Under a drone's nose, this bracket holds the fixed end of the motor that rolls the camera. Taking the motor's output face and axis as datum, that face is 12 mm across with three M2 threads on a 7.5 mm circle, and the plate above has its underside 51.5 mm over the axis, with 2.7 mm holes 17 and 26 mm ahead of the face. The motor and camera, 0.2 kg centred 35 mm ahead, pull down with 13 N in a hard landing. Two 2 mm pins, whose ends reach 4 mm behind the face, turn with the camera on a 9.5 mm radius, 94.5° to either side of straight up when it is level, and must be stopped after 47°; 1,000 a year, used outdoors.

One L-shaped strip reaches from the motor's face up to the plate and forward under it. It is laser-cut from 2.5 mm 5052-H32, which takes the single bend with a 3 mm inner radius without cracking, and then anodised.

The upright doubles as the roll stop. After 47° a pin stands 47.5° from upright, 7 mm to the side; less the pin's radius, that asks for a half-width of 6 mm, so the strip is 12 mm wide. The foot round the motor's screws is a 15 mm disc, which the pins pass with 1 mm to spare.

The landing load bends the upright with 13 N × 36 mm. At its weakest section, across a screw hole, that gives about 40 MPa, far below the alloy's yield.

The top leg is tapped M2.5 through its 2.5 mm, so short screws from above hold it and no nuts hang over the camera.

The model, in build123d:

```python
"""Hanger. Carries the roll axis under the damped plate. Origin: the roll motor's output face."""

import math
from build123d import *

PLATE_T = 1.5
GAP = 22  # between the two frame plates
ARM_Z = 188  # arm tubes' axes above the floor
FLOOR_Z = ARM_Z - GAP / 2
BELLY_Z = FLOOR_Z - PLATE_T
M2_CLEAR = 2.2
PITCH_Z = 105
DAMPER_H = 11
MOUNT_DROP = 5
MOUNT_Z = BELLY_Z - MOUNT_DROP - PLATE_T
DAMPED_Z = MOUNT_Z - DAMPER_H - PLATE_T
LINK_T = 2.5
LINK_R = 3
HANGER_W = 12
OUTPUT_D = 12
OUTPUT_L = 6
OUTPUT_BOLT_R = 3.75
ROLL_Y = -105
HANGER_Y = ROLL_Y + OUTPUT_L
HANGER_SCREWS, HANGER_TOE = (-116, -125), -129
HANGING = (Align.CENTER, Align.CENTER, Align.MAX)


def polar(radius, angle):
    return radius * math.cos(math.radians(angle)), radius * math.sin(math.radians(angle))


OUTPUT_HOLES = [polar(OUTPUT_BOLT_R, a) for a in (0, 120, 240)]


def bent_strip(corners, thickness, radius):
    """The section of a sheet that is bent along these corners of its outer face; it turns left at each."""
    with BuildLine() as outer:
        FilletPolyline(*corners, radius=radius + thickness)
    with BuildSketch() as strip:
        with BuildLine():
            offset(outer.wire(), thickness, side=Side.LEFT)
        make_face()
    return strip.sketch


top, toe = DAMPED_Z - PITCH_Z, HANGER_TOE - HANGER_Y
with BuildPart() as hanger:
    with BuildSketch(Plane.YZ):
        add(bent_strip([(LINK_T, 0), (LINK_T, top), (toe, top)], LINK_T, LINK_R))
    extrude(amount=HANGER_W / 2, both=True)
    with BuildSketch(Plane.XZ):
        Circle(OUTPUT_D / 2 + 1.5)
    extrude(amount=-LINK_T)
    with BuildSketch(Plane.XZ):
        with Locations(*OUTPUT_HOLES):
            Circle(M2_CLEAR / 2)
    extrude(amount=-LINK_T, mode=Mode.SUBTRACT)
    with Locations(*[(0, y - HANGER_Y, top) for y in HANGER_SCREWS]):
        Cylinder(2.5 / 2, LINK_T, align=HANGING, mode=Mode.SUBTRACT)

result = hanger.part
```
